Under a drone's nose hangs one plate that carries either a camera gimbal or 5 kg of customer equipment. Forty a year.

Coordinates are from the aircraft's centre, nose at -y, in mm. The plate hangs from four M4 spacers at (±42, -120) and (±40, -58), screwed from below. Equipment needs four fixed M4 threads at (±60, -100) and (±60, -180); its screws come from below, and nobody can hold a nut above. The gimbal hangs on four M3 spacers at (±15, -158) and (±15, -196), with screws from above. Its cables come down at (0, -149) through a 12 mm grommet made for a sheet of about 2 mm. A gimbal controller, 44 x 26 mm, is taped on top around (0, -124).

Behind, a fuel cell on soft mounts begins at y = -44.5. Touchdowns reach 2 g. The plate is out in the rain.

The equipment's centre lies at y = -140, ahead of the front spacers, so the plate is a short cantilever. At 2 g the two front threads carry half of 98 N, 60 mm ahead of those spacers: 2.9 N m. Across 146 mm of 2 mm sheet, less two screw holes, that gives about 32 MPa. That is a fifth of the sheet's yield strength, 160 MPa, and the front threads dip by about 1 mm. The sheet is strong and stiff enough flat, and needs no folded edges that would get in the equipment's way.

It measures 146 x 157 mm. The width leaves 13 mm outside the equipment's threads, and the rear edge stops at y = -50, 5.5 mm clear of the moving fuel cell.

The equipment's holes are 5.4 mm, for clinch nuts pressed in from above; a thread cut in 2 mm of aluminium would soon strip. Spacers get plain clearance holes. Their front screws' heads, inside the equipment's bolt pattern, stand 2.2 mm below the plate, and the grommet's rim 2 mm, so equipment with a flat top wouldn't seat against the bare sheet. An aluminium spacer, 10 mm across, 3 mm thick and bored 4.5 mm, is therefore bonded under each of the equipment's four threads, which leaves 0.8 mm under the heads. The equipment's screws are 3 mm longer to suit. The sheet itself is flat, so it is laser-cut from 5052-H32, deburred to spare cables and fingers, and anodised.

CAD program (build123d, mm):

```python
"""Payload plate."""

from build123d import *

def both_sides(*spots):
    return [(side * x, y) for side in (1, -1) for x, y in spots]


def corners(x, y):
    return both_sides((x, y), (x, -y))


CLEAR = {2: 2.4, 2.5: 2.9, 3: 3.4, 4: 4.5}  # clearance holes, ISO 273
GROMMET_D = 12
PAYLOAD_W = 146
PAYLOAD_Y = (-207, -50)
PAYLOAD_T = 2
HANGERS, PAYLOAD_WAY = both_sides((42, -120), (40, -58)), (0, -149)
PAYLOAD_AT = -140
PAYLOAD_NUTS = [(x, PAYLOAD_AT + y) for x, y in corners(60, 40)]  # four M4 on 120 x 80, for a payload in the gimbal's place; a 3 mm spacer bonded under each clears screw heads and grommet
GIMBAL_Y = -177
SPACERS = corners(15, 19)

with BuildPart() as part:
    with BuildSketch():
        with Locations((0, sum(PAYLOAD_Y) / 2)):
            RectangleRounded(PAYLOAD_W, PAYLOAD_Y[1] - PAYLOAD_Y[0], 2)
        with Locations(HANGERS):
            Circle(CLEAR[4] / 2, mode=Mode.SUBTRACT)
        with Locations([(x, GIMBAL_Y + y) for x, y in SPACERS]):
            Circle(CLEAR[3] / 2, mode=Mode.SUBTRACT)
        with Locations(PAYLOAD_NUTS):
            Circle(5.4 / 2, mode=Mode.SUBTRACT)
        with Locations(PAYLOAD_WAY):
            Circle(GROMMET_D / 2, mode=Mode.SUBTRACT)
    extrude(amount=PAYLOAD_T)

result = part.part
```
